- Closes the motor end of a linear axis and carries one end of its cover; 400 a year.
- Datum: underside and centreline.
- Base end: 202 wide, walls 68 high, M5 threads at x ±94, heights 8 and 37.5.
- The cover reaches 8 past the base. Inside it has side faces at x ±80.5, ledges at height 106 from x ±62 outward and a roof at 111 out to x ±38.8, which drops to 110 from x ±42.8 to ±46.8 and then slopes to the ledges; M4 threads at x ±70, height 100. It passes on up to 300 N.
- An 80 mm square motor passes through, centred at height 58, and can be removed.
- Round sensor slots in the base end here at x ±97.7, height 59, and at x +97.7, height 27. The 4 mm sensors in the upper two are exchanged with this plate fitted.
- Their three 3 mm leads run to 10 mm plugs under the motor. No lead may be threaded through a closed hole.

The 8 mm between base end and cover end sets the thickness. At 400 a year, milling from 6061-T6 plate needs no tooling.

The upper part fits inside the cover with 0.3 of play and bears on its ledges. The lower part follows the base's width. An 81 mm square window leaves 0.5 round the motor. Screw heads sink 0.2 below the face.

Three notches, 5 wide and open to the edge, line up with the sensor slots, so a 4 mm sensor slides straight through. From each notch a channel 2.7 wide and 3.5 deep leads down the outer face and in under the window. A lead is pressed in from outside and gripped by the walls, which squeeze it by 0.3. A channel just as wide as the lead would leave no squeeze, and wouldn't grip it. The bends have a 10 mm radius at the lead's centre, and 4.5 of plate remains behind the channels.

The model, in CadQuery:

```python
"""Motor end plate."""

import math
import cadquery as cq

WIDTH = 202
HEIGHT = 115  # of the whole axis; the cover's top lies 1.5 lower
PLATE = 8  # end plates
AXIS_Z = 58  # screw and motor
SIDE = WIDTH / 2
CLEARANCE = {2: 2.4, 3: 3.4, 4: 4.5, 5: 5.5, 6: 6.6, 8: 9}
COUNTERBORE = {4: 8, 5: 9.5, 6: 11, 8: 15}
C_SLOT_Z = (27, 59)
END_SCREWS = [(s * 94, z) for s in (-1, 1) for z in (8, 37.5)]  # M5
DECK_Z = 86
COVER_X, COVER_Z, COVER_WALL = 83, HEIGHT - 1.5, 2.5
BAND_X = 42.8
GROOVE_W = 2
ROOF_Z = COVER_Z - 3.5
SKIRT_Z = DECK_Z + 2
LEDGE_X, LEDGE_Z = 62, 106  # the flats that lie on the end plates
PORTS = [(-70, 100), (70, 100)]  # M4
PLATE_SHOULDER_Z, PLATE_CORNER_R, PLATE_COVE_R = 72, 5, 3
PLATE_PLAY = 0.3  # inside the cover
WINDOW, WINDOW_R = 81, 4  # round the motor's flange
SENSOR_LEAD_D, LEAD_BEND = 3, 10
NOTCH_X, NOTCH_W = 90, 5  # in line with a C-slot and open to the edge: a limit sensor slides through
CHANNEL_W, CHANNEL_DEEP = SENSOR_LEAD_D - 0.3, 3.5  # narrower than a lead, which is pressed in and gripped
LEAD_WAYS = [[(s * NOTCH_X, z), (s * turn, z), (s * turn, low), (s * end, low)]  # near limit, far limit, home
             for s, z, turn, low, end in ((-1, C_SLOT_Z[1], 58, 12, 14), (1, C_SLOT_Z[1], 58, 12, 14), (1, C_SLOT_Z[0], 72, 5, 28))]


def both_sides(right):
    """Corners (x, z, radius) of a symmetric outline, from those of its right half."""
    return right + [(-x, z, r) for x, z, r in reversed(right)]


def outline(corners):
    """A face through corners (x, y, radius), given anticlockwise."""
    points = [(x, y) for x, y, _ in corners]
    face = cq.Sketch().polygon(points + points[:1])
    for x, y, radius in corners:
        face = face.reset().vertices(cq.selectors.NearestToPointSelector((x, y, 0))).fillet(radius)
    return face.reset()


def plate_corners():
    inside, roof = COVER_X - COVER_WALL - PLATE_PLAY, COVER_Z - COVER_WALL - PLATE_PLAY
    return both_sides([(SIDE, 0, 0.5), (SIDE, PLATE_SHOULDER_Z, PLATE_CORNER_R), (COVER_X, PLATE_SHOULDER_Z, PLATE_COVE_R), (COVER_X, SKIRT_Z - 3.5, 2),
                       (inside, SKIRT_Z - 0.5, 3), (inside, LEDGE_Z, 2.5), (LEDGE_X - 1, LEDGE_Z, 8),
                       (BAND_X + GROOVE_W + 2, ROOF_Z - PLATE_PLAY, 5), (BAND_X, ROOF_Z - PLATE_PLAY, 8), (BAND_X - 4, roof, 5)])


def end_plate():
    """Outer face on y = 0, inner face toward +y."""
    plate = cq.Workplane("XZ", origin=(0, PLATE, 0)).placeSketch(outline(plate_corners())).extrude(PLATE)
    for thread, spots in ((5, END_SCREWS), (4, PORTS)):
        plate = (
            plate.copyWorkplane(cq.Workplane("XZ"))
            .pushPoints(spots)
            .cboreHole(CLEARANCE[thread], COUNTERBORE[thread], thread + 0.2)
        )
    return plate


window = (
    cq.Workplane("XZ", origin=(0, PLATE, AXIS_Z))
    .rect(WINDOW, WINDOW)
    .extrude(PLATE)
    .edges("|Y")
    .fillet(WINDOW_R)
)
notches = (
    cq.Workplane("XZ", origin=(0, PLATE, 0))
    .pushPoints([(math.copysign(SIDE, x), z) for (x, z), *_ in LEAD_WAYS])
    .slot2D(2 * (SIDE - NOTCH_X) + NOTCH_W, NOTCH_W)
    .extrude(PLATE)
)
plate = end_plate().cut(window).cut(notches)

for (start, z), (turn, _), (_, low), (end, _) in LEAD_WAYS:
    bend = math.copysign(LEAD_BEND, start)
    channel = (
        cq.Workplane("XZ", origin=(0, CHANNEL_DEEP, 0))
        .moveTo(start, z)
        .lineTo(turn + bend, z)
        .tangentArcPoint((turn, z - LEAD_BEND), relative=False)
        .lineTo(turn, low + LEAD_BEND)
        .tangentArcPoint((turn - bend, low), relative=False)
        .lineTo(end, low)
        .offset2D(CHANNEL_W / 2)
        .extrude(CHANNEL_DEEP)
    )
    plate = plate.cut(channel)

result = plate
```
